- Side plate of a robot wrist's tilting carrier. It hangs on the tilt axis and holds a belt's two idlers.
- Datum: tilt axis and the plate's inner face; x outward, z up, y across.
- Tilt bearing 25 × 37 × 7 at x = 0 to 7: must not shift.
- Pulley bearing 20 × 27 × 4 at x = 7.5 to 11.5: must float axially.
- Idler axle along y, 8 mm thick, at x = 10.1, z = −48.6. It moves 1.5 mm up and down to tension the belt, then locks. It has M3 cross threads at y = ±7 and M3 in both ends.
- Idlers: flanges 17 mm, inner rings 9 mm long, centred at y = ±18.4.
- Carrier tray: meets x = 0, with M3 inserts at (y, z) = (0, −61) and (±14, −66).
- Belt pull: up to 310 N on an idler, up and inward, at the drive's peak of 4 N m.
- The endless belt, 4 mm wide and 2.4 mm thick over its teeth, must go in sideways.
- Two a year.

Bearings, axle slides and screw seats all sit on one plate, so I print it in nylon powder and machine only the two bearing seats, bored in line. The plate is 9 mm thick, with a 44 mm boss round the bearings.

The tilt bearing gets 0.08 mm of interference and a shoulder that touches only its outer ring. The pulley bearing gets 0.04 mm of play, so it can float.

The belt pulls the axle inward onto a flat floor, with 6.1 mm of plate behind it. Below the axle, a 5 mm lug takes two jack screws that draw it down against the belt. Slotted ears, 3.7 mm thick, stand outside the idlers; screws through them lock the axle. Each ear hangs from its upper end only, so it gives as its screw clamps.

A 4 mm gap under each ear lets the belt slip in.

CAD program (FreeCAD, mm):

```python
"""Left cheek. The tilt axis is the x axis, and the plate's inner face lies at x = 50."""

import math
import FreeCAD as App
import Part
from FreeCAD import Vector

M3_CLEAR = 3.4
CHEEK_IN, CHEEK_OUT, CHEEK_BOSS, CHEEK_HALF = 50, 59, 61.7, 27
TILT_BEARING = (25, 37, 7)
PULLEY_BEARING = (20, 27, 4)
PULLEY_BEARING_X, FLOAT = CHEEK_IN + TILT_BEARING[2] + 0.5, 0.04  # it takes the belt's pull off the actuator, and floats in the cheek
SEAT_GRIP = 0.08
BELT_PITCH, BELT_T, BELT_LAND, PULLEY_TEETH = 3, 1.2, 0.38, 38  # tooth form 3GT
BELT_TEETH = {1: 113, -1: 118}  # right and left
PITCH_R = PULLEY_TEETH * BELT_PITCH / (2 * math.pi)
PULLEY_R = PITCH_R - BELT_LAND
BELT_X, BELT_Y = 67.5, PULLEY_R + BELT_T / 2
IDLER_TEETH = 15
IDLER_SLEEVE = 9
IDLER_PITCH_R = IDLER_TEETH * BELT_PITCH / (2 * math.pi)
IDLER_R = IDLER_PITCH_R - BELT_LAND
IDLER_X = BELT_X - IDLER_R - BELT_T / 2
IDLER_Z = {side: -round(n * BELT_PITCH / 2 - math.pi * (PITCH_R + IDLER_PITCH_R / 2) - IDLER_X, 1) for side, n in BELT_TEETH.items()}
AXLE_D = 8
AXLE_TRAVEL = 1.5
JACK_Y = 7
LUG_T = 5
TRAY_TOP = -61.5
TRAY_UNDER = -70.5
CHEEK_SCREWS = ((0, -61), (-14, -66), (14, -66))  # spots are (y, z)


def boss(d, start, end, spot=(0, 0)):
    """A cylinder along x at a (y, z) spot."""
    return Part.makeCylinder(d / 2, end - start, Vector(start, *spot), Vector(1, 0, 0))


def block(xs, ys, zs):
    size = [abs(b - a) for a, b in (xs, ys, zs)]
    return Part.makeBox(*size, Vector(min(xs), min(ys), min(zs)))


def prism(points, start, end, radius):
    """A polygon of (y, z) points with round corners, extruded along x."""
    corners = [Vector(start, y, z) for y, z in points]
    solid = Part.Face(Part.makePolygon(corners + corners[:1])).extrude(Vector(end - start, 0, 0))
    return solid.makeFillet(radius, [e for e in solid.Edges if e.BoundBox.XLength > (end - start) / 2])


def spin(profile):
    """Revolves (radius, height) points about the x axis."""
    points = [Vector(h, r, 0) for r, h in profile]
    return Part.Face(Part.makePolygon(points + points[:1])).revolve(Vector(0, 0, 0), Vector(1, 0, 0), 360)


def slot(d, length, start, end, at):
    """Round ends that lie length apart along z, at a (z, x) spot, extruded along y."""
    r, y = d / 2, min(start, end)
    low, high, x = at[0] - length / 2, at[0] + length / 2, at[1]
    a, b = Vector(x - r, y, low), Vector(x - r, y, high)
    c, e = Vector(x + r, y, high), Vector(x + r, y, low)
    edges = [
        Part.LineSegment(a, b).toShape(),
        Part.Arc(b, Vector(x, y, high + r), c).toShape(),
        Part.LineSegment(c, e).toShape(),
        Part.Arc(e, Vector(x, y, low - r), a).toShape(),
    ]
    return Part.Face(Part.Wire(edges)).extrude(Vector(0, abs(end - start), 0))


def bearing_seat(size, mouth, end, shoulder):
    """A lead-in, the seat, and a shoulder that touches the outer ring only."""
    _, outside, width = size
    r, way = (outside - SEAT_GRIP) / 2, math.copysign(1, end - mouth)
    return spin([(0, mouth), (r + 0.5, mouth), (r, mouth + way * 0.5), (r, mouth + way * width), (r - shoulder, mouth + way * width), (r - shoulder, end), (0, end)])


side = -1

z, outside, seat = IDLER_Z[side], TILT_BEARING[1], PULLEY_BEARING[1] + FLOAT
inner, pad, axle = BELT_Y - IDLER_SLEEVE / 2 - 0.3, BELT_Y + IDLER_SLEEVE / 2, (z, IDLER_X)
outer, lug, jacks = pad + 0.4, z - AXLE_D / 2 - AXLE_TRAVEL, [(IDLER_X, y) for y in (-JACK_Y, JACK_Y)]

cheek = boss(outside + 7, CHEEK_IN, CHEEK_BOSS)
cheek = cheek.fuse(prism([(-20, 0), (20, 0), (CHEEK_HALF, -26), (CHEEK_HALF, TRAY_TOP - 0.5), (20, TRAY_UNDER), (-20, TRAY_UNDER), (-CHEEK_HALF, TRAY_TOP - 0.5), (-CHEEK_HALF, -26)], CHEEK_IN, CHEEK_OUT, 3))
cheek = cheek.fuse(block((CHEEK_IN, IDLER_X + 4.5), (-JACK_Y - 4.5, JACK_Y + 4.5), (lug - LUG_T, lug))).removeSplitter()  # lug for the jack screws
cheek = cheek.cut(block((IDLER_X - AXLE_D / 2, 70), (-inner, inner), (lug, z + AXLE_D / 2 + AXLE_TRAVEL + 1)))  # the axle slides on this floor
for x, y in jacks:
    cheek = cheek.cut(Part.makeCylinder(M3_CLEAR / 2, LUG_T, Vector(x, y, lug - LUG_T)))
    cheek = cheek.cut(Part.makeCylinder(6.4 / 2, lug - LUG_T - TRAY_UNDER, Vector(x, y, TRAY_UNDER)))

for way in (-1, 1):
    cheek = cheek.fuse(slot(11, 2 * AXLE_TRAVEL, way * outer, way * CHEEK_HALF, axle)).removeSplitter()
    cheek = cheek.cut(block((CHEEK_IN, 70), (way * inner, way * outer), (z - 11.5, z + 11)))  # the ear is long enough to give as its screw clamps the idler
    cheek = cheek.cut(block((CHEEK_IN, 70), (way * outer, way * CHEEK_HALF), (z - 11.5, z - 7.5)))  # the endless belt, 2.4 over its teeth, slips in here
    cheek = cheek.fuse(slot(6.4, 2 * AXLE_TRAVEL, way * pad, way * outer, axle)).removeSplitter()  # bears on the idler's inner ring
    cheek = cheek.cut(slot(3.3, 2 * AXLE_TRAVEL, way * pad, way * CHEEK_HALF, axle))

cheek = cheek.cut(bearing_seat(TILT_BEARING, CHEEK_IN, PULLEY_BEARING_X, 1.7))
cheek = cheek.cut(spin([(0, CHEEK_IN), (seat / 2, CHEEK_IN), (seat / 2, CHEEK_BOSS - 0.4), (seat / 2 + 0.4, CHEEK_BOSS), (0, CHEEK_BOSS)]))
for spot in CHEEK_SCREWS:
    cheek = cheek.cut(boss(M3_CLEAR, CHEEK_IN, CHEEK_OUT, spot))
    cheek = cheek.cut(boss(6.2, CHEEK_IN + 7, 70, spot))

result = cheek.removeSplitter()
Part.show(result)
```
